At the elbow end of a robot's cast upper arm, a hatch gives access to reducer screws and cables. Its cover keeps coolant mist out and lets the harness through; the casting around it takes the arm's loads. Measured from the elbow axis, x towards the tip, the hatch has a radius of 53 mm at the tip and runs back to x = −109. M4 threads are at (−115, ±54), (−10, ±52) and (51, 0). The harness leaves at (−25, 0) through a rubber grommet made for a 40 mm hole in a 2 mm panel. A grease plug with a 14 mm head sits at (16, 0), on a cast boss 22 mm across that is level with the hatch's rim, and must be reached with the cover on. The cover may stand at most 1 mm past the arm's outside, which is 59 mm from the axis at the tip and 63 mm to each side at x = −115. 300 are made a year.

The cover only closes a hole, and it moves with the arm, so a light sheet is right. The grommet fixes the thickness at 2 mm. Aluminium 5052 doesn't rust where the grommet rubs the paint off, and it is laser-cut flat.

The outline is an arc of 59 mm radius round the elbow axis, flush with the arm's outside. It widens to two corners of 8 mm radius at x = −115. It ends at x = −123, 14 mm past the hatch, so the last two screws bear on solid casting.

Five 4.5 mm holes take the M4 screws. The grommet's hole is 40 mm. A 16 mm hole leaves 1 mm round the grease plug's head, so the plug seals on the casting and comes out without the cover. Between these two openings 13 mm of sheet remain. Tumbling breaks the edges before painting. The cover is bedded on flange sealant, on the hatch's rim and on the plug's boss, which keeps the mist out.

The part in FreeCAD (millimetres):

```python
"""Arm tip cover. The origin is on the shoulder axis (J2), at the sheet's underside; the elbow axis (J3) is at x = 555."""

import math
import FreeCAD as App
import Part
from FreeCAD import Vector

CLEAR = {3: 3.4, 4: 4.5, 5: 5.5, 6: 6.6, 8: 9, 10: 11, 12: 13.5, 16: 18}

UPPER_ARM = 555
ARM_COVER_T, ARM_COVERS = 2, [[(0, 0, 72), (130, -61, 10), (130, 61, 10)], [(440, -55, 10), (UPPER_ARM, 0, 61), (440, 55, 10)]]  # over the hatches
ARM_COVER_SCREWS = [[(-62, 0), (20, -62), (130, -60), (130, 60), (20, 62)], [(440, -54), (545, -52), (UPPER_ARM + 51, 0), (545, 52), (440, 54)]]
ARM_WAYS, ARM_WAY_D = [(40, 0), (UPPER_ARM - 25, 0)], 40  # harness grommets
ARM_PLUGS = [(-15, -30), (UPPER_ARM + 16, 0)]  # grease outlets of J2 and J3, which stand through the covers


def outline(rounds, inset=0.0):
    """A closed line that runs anticlockwise round circles (x, y, radius), like a belt; a negative radius is a hollow corner."""
    rounds = [(x, y, r - inset) for x, y, r in rounds]
    ways = [math.atan2(b[1] - a[1], b[0] - a[0]) - math.acos((a[2] - b[2]) / math.dist(a[:2], b[:2])) for a, b in zip(rounds, rounds[1:] + rounds[:1])]
    on = lambda c, way: Vector(c[0] + c[2] * math.cos(way), c[1] + c[2] * math.sin(way), 0)
    edges = []
    for k, c in enumerate(rounds):
        come, go = ways[k - 1], ways[k]
        turn = (go - come) % math.tau if c[2] > 0 else -((come - go) % math.tau)
        edges.append(Part.Arc(on(c, come), on(c, come + turn / 2), on(c, go)).toShape())
        edges.append(Part.LineSegment(on(c, go), on(rounds[(k + 1) % len(rounds)], go)).toShape())
    return Part.Wire(edges)


def prism(rounds, low, high, inset=0.0):
    face = Part.Face(outline(rounds, inset))
    return face.translated(Vector(0, 0, low)).extrude(Vector(0, 0, high - low))


def hole(place, radius):
    return Part.makeCylinder(radius, ARM_COVER_T + 2, Vector(place[0], place[1], -1))


k = 1

cover = prism(ARM_COVERS[k], 0, ARM_COVER_T, inset=2)
holes = [hole(p, CLEAR[4] / 2) for p in ARM_COVER_SCREWS[k]]
holes.append(hole(ARM_WAYS[k], ARM_WAY_D / 2))
holes.append(hole(ARM_PLUGS[k], 8))
cover = cover.cut(holes)

result = cover
Part.show(result)
```
